Under each rear motor of a spray drone hangs a hollow stem that carries a spinning-disc atomiser and shelters its motor. Measure from the pad under the motor housing, along the stem.

- Pad: 56 mm across, four M4 threads on a 34 mm circle, the first 45 degrees from the side where the hose comes in; a cable comes through a 16 mm hole in its middle.
- At 219 mm a metal foot closes the stem: spigot 70.2 mm across and 16 mm deep, flange 76 mm, three M3 radial threads 8 mm above the flange, 120 degrees apart, one of them on the side where the hose comes in. A 4 mm hole through the foot drains the stem.
- On the foot stands a motor, 35 mm across and 50 mm long.
- A 12 mm hose comes in from the side near the top and must pass the motor to a fitting 26.5 mm off the axis, on the far side.
- The hanging parts weigh under 0.5 kg and see 2 g.
- Crop chemicals and hose washing. 2,000 a year.

The load is slight: 0.5 kg at 2 g is about 10 N. Moulding therefore sets the wall, 2.5 mm, with 3 mm at the top flange. Glass-filled nylon stays stiff outdoors, and 2,000 a year suits an injection mould.

The inside only ever widens toward the open end, so one core draws straight out. The neck is 47 mm, the motor's can 55 mm and the head 76 mm, flush with the foot's flange. Sloped shoulders join them, and the walls have 0.6 degrees of draft.

Beside the motor the can leaves about 8 mm, too little for a 12 mm hose. Widening it all round would take a 59 mm bore, so I add a bulge on one side that runs into the head.

The flange screws go in from inside, through the open end. An M4 button head, 7.6 mm across, reaches 20.8 mm off the axis, but the corner's 1 mm radius alone would leave the flange flat only to 20 mm, and the head would ride about 0.4 mm up it. The core therefore forms a flat 8 mm across at each screw, which leaves 0.2 mm round the head; between the screws the corner keeps its radius. The slanted 15 mm hose hole and the three foot holes lie across the mould's draw and are drilled afterwards.

The part in CadQuery (millimetres):

```python
"""Atomiser stem, drawn upside down: Z runs from the pad down to the foot, X toward the bulge."""

import math
import cadquery as cq

CLEAR = {3: 3.4, 4: 4.5, 5: 5.5, 6: 6.6, 8: 8.4}  # clearance holes
HOSE_D = 12
HOSE_ENTRY = (17, 70, 15)
STEM_L = 219
STEM_WALL = 2.5
STEM_FLANGE = 3
STEM_PCD = 34
STEM_HOLE = 16
STEM_FLAT = (8, 1)  # under each flange screw's head, where the corner's radius would lift it: width, height
STEM_D, STEM_STEPS, STEM_SHOULDER, STEM_DRAFT = (47, 55, 76), (90, 177), 40, 0.6  # neck, motor can and head; where the first two end; slope of the shoulders between them
HOSE_DUCT = ((94, 15), (160, 26.6), (190, 27))  # a bulge on the can's outer side takes the hose past the motor: depth, and how far off the axis
FOOT_SPIGOT = (70.2, 16)


def sin(angle):
    return math.sin(math.radians(angle))


def cos(angle):
    return math.cos(math.radians(angle))


def tan(angle):
    return math.tan(math.radians(angle))


def on_circle(d, count, start=0):
    return [(d / 2 * cos(start + 360 * k / count), d / 2 * sin(start + 360 * k / count)) for k in range(count)]


def bore(at, along, d, depth):
    """A hole's tool."""
    return cq.Solid.makeCylinder(d / 2, depth, cq.Vector(at), cq.Vector(along))


def pin(d, z0, z1, at=(0, 0), draft=1):
    """A cored hole's tool: d across at z0, narrowing toward z1."""
    return cq.Solid.makeCone(d / 2, d / 2 - abs(z1 - z0) * tan(draft), abs(z1 - z0), cq.Vector(*at, z0), cq.Vector(0, 0, z1 - z0))


def rounded(points):
    """A sketch from corners (x, y) or (x, y, radius)."""
    corners = [p[:2] for p in points]
    outline = cq.Sketch().polygon(corners + corners[:1])
    for x, y, *radius in points:
        if radius and radius[0]:
            outline = outline.vertices(cq.selectors.NearestToPointSelector((x, y, 0))).fillet(radius[0]).reset()
    return outline


STEM_HOLES = on_circle(STEM_PCD, 4, 45)
FOOT_SCREWS = on_circle(2, 3, 60)  # directions of the three screws between stem and foot
SPINNER_Z = STEM_L - FOOT_SPIGOT[1]
FOOT_SCREW_Z = SPINNER_Z + FOOT_SPIGOT[1] / 2


def stem_body(inset):
    """A slim neck, a step out to the motor's can, and another to the head."""
    (neck, can, head), lean, lag = [d / 2 - inset for d in STEM_D], tan(STEM_DRAFT), inset * tan(45 - STEM_SHOULDER / 2)
    flange, (upper, lower) = STEM_FLANGE * (inset > 0), [z + lag for z in STEM_STEPS]
    out, nook = STEM_WALL * 1.5 - inset, STEM_WALL / 2 + inset
    steps = [(neck + upper * lean, upper, nook), (can, upper + (can - neck) * tan(STEM_SHOULDER), out), (can + (lower - upper) * lean, lower, nook),
             (head - (STEM_L - lower) * lean, lower + (head - can) * tan(STEM_SHOULDER), out)]
    profile = rounded([(0, flange), (neck, flange, 0.5 + 0.5 * (inset > 0)), *steps, (head, STEM_L), (0, STEM_L)])
    return cq.Workplane("XZ").placeSketch(profile).revolve(360, (0, 0, 0), (0, 1, 0))


def hose_duct(inset):
    sections = []
    for z, reach in HOSE_DUCT:
        width = HOSE_D + 2 * (STEM_WALL - inset + z * tan(STEM_DRAFT) - 0.5)
        level = z + inset * (z == HOSE_DUCT[0][0])
        sections.append(cq.Workplane("XY", origin=(reach / 2, 0, level)).slot2D(reach + width, width).val())
    return cq.Workplane(obj=cq.Solid.makeLoft(sections, True))


def stem_bores():
    return [bore((STEM_D[2] / 2 * x, STEM_D[2] / 2 * y, FOOT_SCREW_Z), (-x, -y, 0), 3.2, STEM_WALL + 2) for x, y in FOOT_SCREWS]


HOSE_WAY = cq.Vector(sin(HOSE_ENTRY[1]), 0, cos(HOSE_ENTRY[1]))
HOSE_BORE = bore(cq.Vector(-STEM_D[0] / 2, 0, HOSE_ENTRY[0]) - HOSE_WAY * 4, HOSE_WAY, HOSE_ENTRY[2], 14)


def make_atomiser_stem():
    stem = stem_body(0).union(hose_duct(0))
    stem = stem.cut(stem_body(STEM_WALL)).cut(hose_duct(STEM_WALL))
    stem = stem.cut(pin(STEM_HOLE, STEM_FLANGE, 0))
    for at in STEM_HOLES:
        stem = stem.cut(pin(CLEAR[4] + 0.1, STEM_FLANGE, 0, at))
        stem = stem.cut(pin(STEM_FLAT[0], STEM_FLANGE + STEM_FLAT[1], STEM_FLANGE, at))  # widens toward the open end, as the core does
    for tool in stem_bores() + [HOSE_BORE]:
        stem = stem.cut(tool)
    return stem


result = make_atomiser_stem()
```
